Floor and lower front wall of a benchtop robot's base, below its electrics. Origin: middle of the lower front edge, y back, z up.

- Fits between side plates 642 mm apart and ends at y 566. In front it closes the gap up to the nose panel at z 38.
- The side beams rest on it, with M4 threads at x ±297, y 110, 283, 456.
- Rubber feet with M8 studs screw into the beams through it at x ±293, y 35 and 531; 200 N each.
- The front takes a snap-in rocker switch, opening 30.2 × 22.2 mm, at x −252, z 19, and a 9-pin D socket at x 247, z 17, screw posts 25 mm apart.
- A press-in M4 earth stud stands at x −200, y 58.
- A 60 mm fan at the rear (bore 57, hub 31) draws its air in through this part, near the front.
- 300 a year.

One sheet with one bend makes both floor and front wall. At 300 a year, laser cutting and folding need no die, and every opening is cut in the same pass. It is 2 mm DC01 steel, powder coated, with the earth point masked bare.

The feet's studs go through 9 mm holes into the beams, so the sheet is only pinched and the machine's weight doesn't bend it. It is 641.4 mm wide, 0.3 mm short of each side plate, and the front wall stops 0.3 mm below the nose panel.

Air enters through 20 slots of 36 × 4 mm just behind the front wall. Together they open about 2,800 mm², against 1,800 mm² in the fan's ring, so the floor doesn't throttle it. The rear edge stays flat and open.

The model, in build123d:

```python
"""Pan."""

from build123d import *

CLEAR = {3: 3.4, 4: 4.5, 5: 5.5, 6: 6.6, 8: 9.0}  # ISO 273, medium
HIGH = (Align.CENTER, Align.CENTER, Align.MAX)
FRONT = (0, -1, 0)
UP = (0, 0, 1)
BOTH = (-1, 1)
BASE_W = 650
BASE_D = 566
FOOT_H = 20
FEET = [(s * 293, y) for s in BOTH for y in (35, BASE_D - 35)]
SIDE_T = 4
INNER = BASE_W / 2 - SIDE_T
PAN_T = 2
CHIN_Z = 58
PAN_SCREWS = [(s * 297, y) for s in BOTH for y in (110, 283, 456)]
ROCKER_X, ROCKER_Z, ROCKER_CUT = -252, 39, (30.2, 22.2)
DSUB_X, DSUB_Z, DSUB_POSTS, DSUB_CUT = 247, 37, 25, (18, 10)  # DE-9
VENT_Y = 40  # cooling air enters under the nose
PAN_EARTH = (-200, 58)


def bore(d, depth):
    Cylinder(d / 2, depth, align=HIGH, mode=Mode.SUBTRACT)


def slab(xs, ys, zs, mode=Mode.ADD):
    """A box between two x, two y and two z."""
    with Locations((sum(xs) / 2, sum(ys) / 2, sum(zs) / 2)):
        Box(*(abs(b - a) for a, b in (xs, ys, zs)), mode=mode)


def patch(xs, ys, mode=Mode.ADD):
    """A rectangle of a sketch, between two x and two y."""
    with Locations((sum(xs) / 2, sum(ys) / 2)):
        Rectangle(abs(xs[1] - xs[0]), abs(ys[1] - ys[0]), mode=mode)


def about(size, middle=0):
    return middle - size / 2, middle + size / 2


def flange(corner, outward, upward, span, reach, t, ears=0):
    """Adds a square bend of inside radius t and its flange. corner: the middle of the sharp outer edge. Ears widen it past the bend."""
    with BuildPart() as bent:
        with BuildSketch(Plane.YZ):
            with Locations((-2 * t, 2 * t)):
                Circle(2 * t)
                Circle(t, mode=Mode.SUBTRACT)
            patch((-2 * t, 0), (0, 2 * t), Mode.INTERSECT)
        extrude(amount=span / 2, both=True)
        slab(about(span + 2 * ears), (-t, 0), (2 * t, reach))
    add(Location(Plane(corner, x_dir=Vector(outward).cross(Vector(upward)), z_dir=upward)) * bent.part)


with BuildPart() as pan:
    width = 2 * INNER - 0.6
    slab(about(width), (2 * PAN_T, BASE_D), (0, PAN_T))
    flange((0, 0, 0), FRONT, UP, width, CHIN_Z - FOOT_H - 0.3, PAN_T)
    for d, points in ((CLEAR[8], FEET), (CLEAR[4], PAN_SCREWS), (4, [PAN_EARTH])):
        with Locations(*[(x, y, PAN_T) for x, y in points]):
            bore(d, PAN_T)
    with BuildSketch():
        with Locations((0, VENT_Y)), GridLocations(14, 0, 20, 1):
            SlotOverall(36, 4, rotation=90)
    extrude(amount=PAN_T, mode=Mode.SUBTRACT)
    with BuildSketch(Plane.XZ):
        with Locations((ROCKER_X, ROCKER_Z - FOOT_H)):
            Rectangle(*ROCKER_CUT)
        with Locations((DSUB_X, DSUB_Z - FOOT_H)):
            RectangleRounded(*DSUB_CUT, 2.5)
            with GridLocations(DSUB_POSTS, 0, 2, 1):
                Circle(1.6)
    extrude(amount=-PAN_T, mode=Mode.SUBTRACT)

result = pan.part
```
